- Stops the lock ring of a drone's camera mount from turning open in flight. A cold thumb releases it by pushing aft, and the ring must push it aside when the camera goes on.
- Datum: nose face on the ring's axis; X outward, Y across, Z ahead; mm.
- Ring: 48 across, Z 6 to 15.5. A notch in its rear face is 6.4 wide, 2.6 deep and open outward.
- Pocket in the nose: X 22.4 to 29.6, Y -4.2 to 6.2, 12 deep.
- A spring, 4 across, stands on the pocket's floor at X 26, Y -0.6. At 10.5 long it gives 4 N, and 8.5 N when 3 shorter.
- An M3 screw at X 26, Z -5.5 enters through the +Y wall as far as Y 3.6.
- Someone may twist the latched ring with 1 N·m.
- 200 a year, used in rain.

A straight bolt does both jobs: the thumb and the ring each push it aft against the spring. It is sintered in PA12 on its side, so that the layers run along it.

The foot is 6.8 x 10 mm and slides in the pocket with 0.2 mm of play a side. It stands 3 mm off the floor. The tooth reaches 2.4 mm into the notch, so the full stroke frees it with 0.6 mm to spare. At 6 mm wide, it has 0.2 mm of play a side.

A twist of 1 N·m puts 1 / 0.0233 = 43 N on the tooth. Over its 6 x 2 mm base alone that is 3.6 MPa.

From the foot, a limb runs forward past the ring, 0.6 mm clear of it. The thumb pushes on its front end, which is 8 mm wide and 3.3 mm deep, beside a 1.5 mm bevel. The scoop along its outer side gives no hold for that: its rear ledge, 1.1 mm deep, sinks into the pocket after 1.5 mm, and the tooth needs 2.4 mm to come free. The spring sits in a 4.4 mm bore. The screw's tip runs in a slot in the foot's side, which keeps the latch in the nose when the camera is off.

The part in CadQuery (millimetres):

```python
"""Gimbal latch. A bolt in the nose. Its spring holds its tooth in the lock ring until a thumb pushes it aft; the ring itself pushes it aft when the gimbal goes on."""

import cadquery as cq

STOP_Z = 6
RING_D = 48
CATCH_XS = (22.6, 29.4)
CATCH_HALF = 4
CATCH_TIP = 19
CATCH_YS = (-4, 6)
CATCH_TAIL = -9
CATCH_TRAVEL = 3
TOOTH_HALF = 3
TOOTH_DEPTH = 2.4
CATCH_X, CATCH_FLOOR = sum(CATCH_XS) / 2, CATCH_TAIL - CATCH_TRAVEL
CATCH_SCREW, SPRING_Y = (CATCH_X, 15.6, -5.5), -0.6
SPRING_D = 4
SPRING_FITTED = 10.5


def block(xs, ys, zs):
    centre = (sum(xs) / 2, sum(ys) / 2, sum(zs) / 2)
    return cq.Workplane("XY", origin=centre).box(xs[1] - xs[0], ys[1] - ys[0], zs[1] - zs[0])


def rod(d, start, length):
    """A rod that stands on its start point, along Z."""
    return cq.Workplane("XY", origin=start).circle(d / 2).extrude(length)


(inner, outer), clear, shoulder = CATCH_XS, RING_D / 2 + 0.6, STOP_Z - 0.4
latch = block(CATCH_XS, CATCH_YS, (CATCH_TAIL, 0))
arm = (
    cq.Workplane("XZ")
    .polyline([(inner, 0), (outer, 0), (outer, CATCH_TIP - 1.5), (outer - 1.5, CATCH_TIP), (clear, CATCH_TIP), (clear, shoulder), (inner, shoulder)])
    .close()
    .extrude(CATCH_HALF, both=True)
)
tooth = block((inner, clear), (-TOOTH_HALF, TOOTH_HALF), (shoulder, STOP_Z + TOOTH_DEPTH))
latch = latch.union(arm).union(tooth)
latch = latch.cut(rod(7, (outer + 2.4, 0, 1.5), CATCH_TIP - 4 - 1.5))  # shallow scoop along the outer side; the thumb pushes on the front end
latch = latch.cut(rod(SPRING_D + 0.4, (CATCH_X, SPRING_Y, CATCH_TAIL), CATCH_FLOOR + SPRING_FITTED - CATCH_TAIL))
rear = CATCH_SCREW[2] - 1.5  # the way of the screw that keeps it in
screw_way = block(
    (CATCH_X - 1.8, CATCH_X + 1.8),
    (CATCH_YS[1] - 3, CATCH_YS[1]),
    (rear, rear + CATCH_TRAVEL + 3.4),
).edges("|Y").fillet(1)
latch = latch.cut(screw_way)

result = latch
```
